This part closes the top of a pressure sensor's round housing and holds its electrical receptacle, onto which a fitter pushes a display plug and locks it with a 40° twist. Taking the housing's upper end as zero, its bore is 18 mm and its outside 21.3 mm, with three countersunk holes 6 mm down, at −28°, 92° and 212°, for M2 × 4 screws whose tips end 6.45 mm from the axis; board pins reach up to −9.7 mm, and folded leads need the room above them. The 316L weld-mount receptacle has a 14 mm flange that must sit at +2 mm over a spigot 10.9 mm wide and 2 mm long, and the plug's ring comes down to +4.8 mm; 1,000 a year, outside the gas, at −26 to 74 °C.

The twist on the plug has to pass from the receptacle to the housing, while the middle stays open for the leads. I turn the head from 316L, the receptacle's own grade, for a sound weld, and passivate it.

- **Spigot:** 17.94 mm in diameter, a sliding fit in the housing. It is 8.5 mm long, enough to take the screws at 6 mm, and stops 1.2 mm above the board's pins.
- **Inside:** 13 mm wide, for the leads. The wall of about 2.5 mm gives each M2 screw six turns of thread, and the 4 mm screws end practically flush with the bore. A wider room would cost thread and let the tips reach the leads.
- **Top:** the bore narrows through a cone to 11 mm and takes the receptacle's spigot over its full 2 mm.
- **Outside:** a 21.3 mm rim, flush with the housing and 0.5 mm high, slopes in to a 16.5 mm flat at +2 mm. That leaves 1.25 mm round the receptacle's flange for the weld.

The part in CadQuery (millimetres):

```python
"""Housing head."""

import cadquery as cq

HOUSING_D, HOUSING_L, HOUSING_SCREW_Z, HOUSING_SCREWS, HEAD_H = 21.3, 20, 14, (-28, 92, 212), 2
HOUSING_BORE = 18
HEAD_SPIGOT = 8.5
HEAD_ROOM = 13
HEAD_BORE = 11
SCREW_D = 2
SPIGOT_D = HOUSING_BORE - 0.06

head = (
    cq.Workplane("XZ")
    .polyline([
        (HEAD_ROOM / 2, -HEAD_SPIGOT), (SPIGOT_D / 2, -HEAD_SPIGOT), (SPIGOT_D / 2, 0),
        (HOUSING_D / 2, 0), (HOUSING_D / 2, 0.5), (16.5 / 2, HEAD_H),
        (HEAD_BORE / 2, HEAD_H), (HEAD_BORE / 2, 0), (HEAD_ROOM / 2, -1)])
    .close()
    .revolve(360, (0, 0, 0), (0, 1, 0))
    .faces("<Z").edges().chamfer(0.4)
)

screw_hole = (
    cq.Workplane("YZ", origin=(HOUSING_D / 2 - 0.2, 0, HOUSING_SCREW_Z - HOUSING_L))
    .circle(SCREW_D / 2)
    .extrude(-6)
)
for a in HOUSING_SCREWS:
    head = head.cut(screw_hole.rotate((0, 0, 0), (0, 0, 1), a))

result = head
```
